Design the right-hand runner of a steel drive tray; it also houses two light pipes. Datums: drive's connector end (x), tray middle, drive base (z).

The tray's wall has its outer face 51.5 out and reaches from z 1.4 to 19.8, but down to z 0.3 within 3.5 of x 14 and 90.6. It offers slots 6.8 long from x 25.9, 78.9 and 140.4 (z 15.6 to 18.2), tabs 3.4 wide at z 2.2 (x 23, 83, 144.5), and one M3 countersunk screw at x 130.1, z 6.35. Its screw holes at x 28.5 and 70.1, at the same height, stay empty. Rivet heads 0.4 high stand at x 14 and 90.6, z 3. Earth springs 3.4 wide come out at z 6.35, x 41 to 53 and 111 to 123. A steel hook, z 15.3 to 16.1, reaches out to 54.6 behind x 17.

The pipes, 2.2 wide and 2.4 high, run 52.7 out at z 13.2 and 18.6. The bay's wall is 53.2 out, and 55.5 above z 9.4, with a foot groove 1.5 high to 54.2. The bezel starts at x 149.3; outside the tray's wall its side is open as far as x 165.3, up to z 20.2. 200,000 a year, V-0.

Below z 9.6 the rail is a 1.5 web with its face at 53.0. Above that it uses the bay's extra room and swells to 55, which leaves a channel 2.4 deep for the pipes behind a 1.1 wall. The tray's own wall closes the channel. Slits in the outer wall, 13.6 by 1.2, take ribs on the pipes and hold them by a push fit.

Three hooks go through the slots and slide back 2 mm behind the wall. They sit between the two pipes, at z 16.2 to 17.3. The single screw then only has to stop the rail from sliding forward again. The windows for tabs and earth springs and the pockets for the rivet heads are all 2 mm longer for this slide.

A slot between the pipes passes the steel hook. The piece is moulded in PC-ABS V0 in a two-plate tool, which reaches through slits to undercut the hooks.

The model, in FreeCAD:

```python
"""Right rail."""

import math

import FreeCAD as App
import Part
from FreeCAD import Vector

BIG_WIDTH, SIDE_HOLES, SIDE_Z = 101.6, (28.5, 70.1, 130.1), 6.35  # SFF-8301, 3.5 inch drive
SMALL_HEIGHT = 15
PIN_X = (14, 90.6)
PIN_Z = 3
SCREW_SINK = 6.3
SCREW_HOLE = 3.7
DRAFT = 0.6  # of moulded faces that are over 3 deep
T = 0.61
INNER = BIG_WIDTH / 2 + 0.1
OUTER = INNER + T
WALL_TOP = 19.8
EARTH_X = (40.7, 110.5)
EARTH_Z = SIDE_Z
KEY_WIDTH = 3.4
LOW_KEY_X, LOW_KEY_Z = (23, 83, 144.5), 2.2
HOOK_X, HOOK_LENGTH, HOOK_Z, HOOK_SLIDE = (26, 79, 140.5), 4.5, (16.2, 17.3), 2
BT = 0.76
DECK = SMALL_HEIGHT + 0.3
TIE_X = (6, 12.5, 17)
PIN_POCKET = 0.5
RAIL_FACE, RAIL_FLANGE, RAIL_LIP, CHANNEL_FACE = 53, 1.3, 0.8, 55
PIPE_Z = (13.2, 18.6)
PIPE_SECTION = (2.2, 2.4)
PIPE_RIB_X, PIPE_RIB = (35, 105), (13.6, 1.2)
BEZEL_REAR = 149.3


def span(x0, x1, z0, z1, y0, y1):
    """A block between three pairs of coordinates."""
    return Part.makeBox(x1 - x0, y1 - y0, z1 - z0, Vector(x0, y0, z0))


def drafted_span(x0, x1, z0, z1, y0, y1):
    """A block that has its full size at y0 and narrows by DRAFT towards y1."""
    lean = abs(y1 - y0) * math.tan(math.radians(DRAFT))
    low = (x0, x1, z0, z1)
    high = (x0 + lean, x1 - lean, z0 + lean, z1 - lean)
    if y0 > y1:
        low, high, y0, y1 = high, low, y1, y0
    return Part.makeWedge(
        low[0], y0, low[2], high[2], high[0],
        low[1], y1, low[3], high[3], high[1],
    )


def plate(points, height):
    """A prism that stands on z = 0, from its corners in x and y."""
    corners = [Vector(x, y, 0) for x, y in points]
    return Part.Face(Part.makePolygon(corners + corners[:1])).extrude(Vector(0, 0, height))


def round_edge(shape, radius, middle):
    """Fillets the one edge that has its middle at the given point."""
    edges = [e for e in shape.Edges if e.CenterOfMass.distanceToPoint(middle) < 0.001]
    return shape.makeFillet(radius, edges)


def round_block(block, radius):
    """Fillets the four edges of a block that run along y."""
    edges = [e for e in block.Edges if abs(e.tangentAt(e.FirstParameter).y) > 0.99]
    return block.makeFillet(radius, edges)


def rail_openings():
    """The windows through the rail's web, for the earth springs and the tray's tabs."""
    openings = [
        round_block(
            span(x - HOOK_SLIDE, x + 13.2, EARTH_Z - 2.4, EARTH_Z + 2.4, OUTER, OUTER + 4), 2.2
        )
        for x in EARTH_X
    ]
    for x in LOW_KEY_X:
        rear, front = x - KEY_WIDTH / 2 - 0.2, x + KEY_WIDTH / 2 + 0.2
        openings.append(
            span(rear - HOOK_SLIDE, front, RAIL_FLANGE, LOW_KEY_Z + 1.15, OUTER, OUTER + 4)
        )
    return openings


def hook_slits():
    """The slits through the right rail that undercut its hooks; their floors lead the noses in."""
    depth = 6
    spread = depth * math.tan(math.radians(DRAFT))
    slits = []
    for x in HOOK_X:
        slit = drafted_span(
            x - 7 - spread, x + spread,
            HOOK_Z[0] - spread, HOOK_Z[1] + spread,
            INNER - 0.6 + depth, INNER - 0.6,
        )
        floor = plate([
            (x - HOOK_SLIDE, INNER - 0.6),
            (x + 1, INNER - 0.6),
            (x + 1, INNER - 0.05),
            (x - HOOK_SLIDE + 1, INNER - 0.05),
        ], 30)
        slits.append(slit.cut(floor))
    return slits


top, rear, front, toe = WALL_TOP + 0.1, 3, 147, 158.5

rail = span(rear, toe, 0, 10.8, OUTER, RAIL_FACE)
for z, radius in ((0, 2), (10.8, 0.5)):
    rail = round_edge(rail, radius, Vector(toe, (OUTER + RAIL_FACE) / 2, z))

channel = drafted_span(rear, front, 9.6, top + 1.1, OUTER, CHANNEL_FACE)
# the sloping corner at the top rear has draft too
lean = (CHANNEL_FACE - OUTER) * math.tan(math.radians(DRAFT))
slope = Part.makeWedge(-5, OUTER, 0, -lean, -5, 5, CHANNEL_FACE, 3, 3, 5)
slope.rotate(Vector(0, 0, 0), Vector(0, 1, 0), -math.degrees(math.atan2(0.6, 2)))
slope.translate(Vector(rear, 0, top + 0.5))
rail = rail.fuse(channel.cut(slope))
# the room for the light pipes
rail = rail.cut(span(-5, BEZEL_REAR, 10.8, top, OUTER, OUTER + PIPE_SECTION[0] + 0.2))

flange = span(rear, front - 1, 0, RAIL_FLANGE, INNER, OUTER)
for x in PIN_X:
    flange = flange.cut(span(x - 3.7 - HOOK_SLIDE, x + 3.7, 0, RAIL_FLANGE, INNER, OUTER))
rail = rail.fuse(span(rear + 2, front, top, top + 1.1, INNER, OUTER)).fuse(flange)

lip = plate([
    (rear, RAIL_FACE),
    (toe - 2, RAIL_FACE),
    (toe - 2, RAIL_FACE + RAIL_LIP),
    (rear + 3, RAIL_FACE + RAIL_LIP),
], RAIL_FLANGE)
for x, radius in ((toe - 2, 0.6), (rear + 3, 2)):
    lip = round_edge(lip, radius, Vector(x, RAIL_FACE + RAIL_LIP, RAIL_FLANGE / 2))
rail = rail.fuse(lip).removeSplitter()

# pockets clear the rivet heads
pockets = [
    round_block(
        span(x - 1.5 - HOOK_SLIDE, x + 1.5, PIN_Z - 1.5, PIN_Z + 1.5, OUTER, OUTER + PIN_POCKET), 1.4
    )
    for x in PIN_X
]
rail = rail.cut(pockets)

# windows, and slits for the steel hook and the pipes' ribs
ribs = [
    span(
        x - PIPE_RIB[0] / 2, x + PIPE_RIB[0] / 2,
        z - PIPE_RIB[1] / 2, z + PIPE_RIB[1] / 2,
        OUTER, OUTER + 4,
    )
    for x in PIPE_RIB_X
    for z in PIPE_Z
]
rail = (
    rail.cut(rail_openings())
    .cut(span(0, TIE_X[2] + 0.5, DECK - 0.2, DECK + BT + 0.2, OUTER, OUTER + 4))
    .cut(ribs)
)
for x in SIDE_HOLES:
    centre, inward = Vector(x, RAIL_FACE, SIDE_Z), Vector(0, -1, 0)
    hole = Part.makeCylinder(SCREW_HOLE / 2, 1.9, centre, inward)
    sink = Part.makeCone(SCREW_SINK / 2, 0, SCREW_SINK / 2, centre, inward)
    rail = rail.cut(hole.fuse(sink))

# hooks go through the tray's wall and slide back behind it
hooks = [
    drafted_span(
        x - HOOK_SLIDE + 0.1, x + HOOK_LENGTH, HOOK_Z[0], HOOK_Z[1], CHANNEL_FACE - 1, INNER - 1.1
    )
    for x in HOOK_X
]
rail = rail.fuse(hooks).cut(hook_slits())

result = rail.removeSplitter()
Part.show(result)
```
